A sprung latch bolt on a lens clamp has to turn and slide in this part, which stands in an aluminium boss 13.5 mm across with an M11 x 0.75 hole, 8.3 mm deep. Measured outward from the boss's end face, the bolt has a 7.9 mm journal, loaded sideways with 510 N just beyond the hole's inner end, a 6.2 mm collar that must be stopped at 5.6 mm, and a 5.4 mm stem that runs on to a knob; a spring 7.6 mm across pushes the journal inward. The knob's M12 x 1.25 nut, inside a 14.2 mm skirt, pulls with 295 N and must come off the thread when its mouth is 6.5 mm out, with the lead chamfers still nested by 0.6 mm. Yearly need: 20,000, greased, for outdoor use.

Guides, spring housing and knob thread must share one axis, so they go into one turned piece. Brass C360 runs well against hardened steel and cuts quickly.

An 8 mm bore, 13.9 mm deep, guides the journal and holds the spring. It ends in a 1.5 mm wall with a 5.5 mm hole. That wall is the stem's guide, the spring's seat and the collar's stop, 5.6 mm beyond the boss. Two guides far apart keep the bolt straight under its side load.

The M11 thread screws into the boss with locking compound, up to a flange 13 mm across and 1 mm thick that passes inside the skirt. The M12 thread ends 7.1 mm out, which is the nut's 6.5 mm plus the 0.6 mm of nesting. Reliefs 1.5 mm wide let both threads run out, with 1 mm of wall left under them.

The part in FreeCAD (millimetres):

```python
"""Bush. Z runs outward from its inner end, so the boss's end face is at Z = 8.3.

Sizes ending in _U are measured outward from the lens axis.
"""

import FreeCAD as App
import Part
from FreeCAD import Vector

BOSS_U = 50.3
POCKET_U = 42
GUIDE_D = 8
STEM_D = 5.5
HEAD_U = 45.8
COLLAR_L = 4.3
BUSH_D, BUSH_PITCH, THREAD_D, THREAD_PITCH = 11, 0.75, 12, 1.25  # M11 x 0.75 in the boss, M12 x 1.25 for the knob
FLANGE_D, FLANGE_T, END_WALL, RELIEF_D, RELIEF_W = 13, 1, 1.5, 10, 1.5
ENGAGED = 3.1
PULL = 2.7
SEAT_U = HEAD_U + ENGAGED + PULL + COLLAR_L
BUSH_END_U = SEAT_U + END_WALL

# Screwed into the boss with locking compound; it guides the bolt at both ends and houses the spring
boss, end = BOSS_U - POCKET_U, BUSH_END_U - POCKET_U
seat = SEAT_U - POCKET_U
flange_top = boss + FLANGE_T
profile = [  # radius, Z
    (GUIDE_D / 2, 0),
    (BUSH_D / 2 - BUSH_PITCH / 2, 0),
    (BUSH_D / 2, BUSH_PITCH / 2),
    (BUSH_D / 2, boss - RELIEF_W),
    (RELIEF_D / 2, boss - RELIEF_W),
    (RELIEF_D / 2, boss),
    (FLANGE_D / 2, boss),
    (FLANGE_D / 2, flange_top),
    (RELIEF_D / 2, flange_top),
    (RELIEF_D / 2, flange_top + RELIEF_W),
    (THREAD_D / 2, flange_top + RELIEF_W),
    (THREAD_D / 2, end - THREAD_PITCH / 2),
    (THREAD_D / 2 - THREAD_PITCH / 2, end),
    (STEM_D / 2, end),
    (STEM_D / 2, seat),
    (GUIDE_D / 2, seat),
]
points = [Vector(r, 0, z) for r, z in profile]
face = Part.Face(Part.makePolygon(points + points[:1]))
bush = face.revolve(Vector(0, 0, 0), Vector(0, 0, 1), 360)

result = bush
Part.show(result)
```
